- Weather cover for a satellite receiver and compass on top of a drone's mast. Datum: the plane of the housing's underside, z up, mm.
- The receiver board is 42 in diameter and lies from z = 2.8 to 3.8. Its square antenna, 25 wide, reaches z = 7.8 and must see the sky through the cover.
- Two thread-forming screws, 2.2 × 8, come up from z = 0 at x = ±18, through floor and board. They must clamp the board firmly.
- The floor is a disc, 45 in diameter and 1.2 thick, with its underside at z = 0. Two bosses on it, 5.6 across, rise round the screws to z = 2.8 and carry the board.
- Nothing magnetic near the compass.
- Wind and rotor vibration; low mass at the mast's top.
- 200 a year, without an injection mould.

Radio transparency rules out metal, and 200 a year rules out a mould, so the shell is printed from PA12 powder, which also leaves the compass alone.

It is a cap 48 mm across and 10 mm high. The top is 1.2 mm thick and clears the antenna by 1 mm. The inside is 43.6 mm wide, which gives the board 0.8 mm all round.

Two bosses, 5.6 mm across, come down from the top to z = 3.8 and rest on the board. Each screw has 4.2 mm of its length in a 1.7 mm pilot hole and stops before the top wall.

At the bottom a 45.6 mm rebate receives the floor. It is 1.5 mm deep for a 1.2 mm disc. That 0.3 mm gap makes the screws close on the board and not on the rim.

The upper edge is rounded by 2 mm and the lower one by 0.8 mm. A rounded nub stands 7 mm out on one side.

CAD program (build123d, mm):

```python
"""Antenna shell."""

import math
from build123d import *

PILOT, BOSS_D = 1.7, 5.6  # for 2.2 mm thread-forming screws in nylon
PUCK_D = 48
PUCK_H = 10
PUCK_WALL = 1.2
PUCK_NUB = (-45, 5, 31, 4.4)
GNSS_T = 1
GNSS_Z = 2.8
PUCK_SCREWS = [(18, 0), (-18, 0)]
CASE_PLAY = 0.3  # between printed pieces, so that the screws clamp the boards and not the rims
UP = (0, 0, 1)
ON_BASE = (Align.CENTER, Align.CENTER, Align.MIN)


def polar(radius, angle, across=0):
    c, s = math.cos(math.radians(angle)), math.sin(math.radians(angle))
    return (radius * c - across * s, radius * s + across * c)


def drill(at, along, d, depth):
    with Locations(Plane(at, z_dir=along)):
        Cylinder(d / 2, depth, align=ON_BASE, mode=Mode.SUBTRACT)


def drill_plate(holes, thickness):
    for d, places in holes.items():
        with Locations(*places):
            Cylinder(d / 2, thickness, align=ON_BASE, mode=Mode.SUBTRACT)


def bosses(places, low, high, d=BOSS_D):
    with Locations(*[(x, y, low) for x, y in places]):
        Cylinder(d / 2, high - low, align=ON_BASE)


angle, d, reach, z = PUCK_NUB
with BuildPart() as shell:
    Cylinder(PUCK_D / 2, PUCK_H, align=ON_BASE)
    with Locations(Plane((0, 0, z), z_dir=(*polar(1, angle), 0))):
        Cylinder(d / 2, reach, align=ON_BASE)
    fillet(shell.edges(Select.NEW), 0.9)
    fillet(shell.edges().sort_by(Axis.Z)[-1], 2)
    fillet(shell.edges().sort_by(Axis.Z)[0], 0.8)
    drill((0, 0, 0), UP, PUCK_D - 2 * PUCK_WALL - 2, PUCK_H - PUCK_WALL)
    drill((0, 0, 0), UP, PUCK_D - 2 * PUCK_WALL, PUCK_WALL + CASE_PLAY)  # rebate for the floor
    bosses(PUCK_SCREWS, GNSS_Z + GNSS_T, PUCK_H - PUCK_WALL)
    drill_plate({PILOT: PUCK_SCREWS}, PUCK_H - PUCK_WALL)

result = shell.part
```
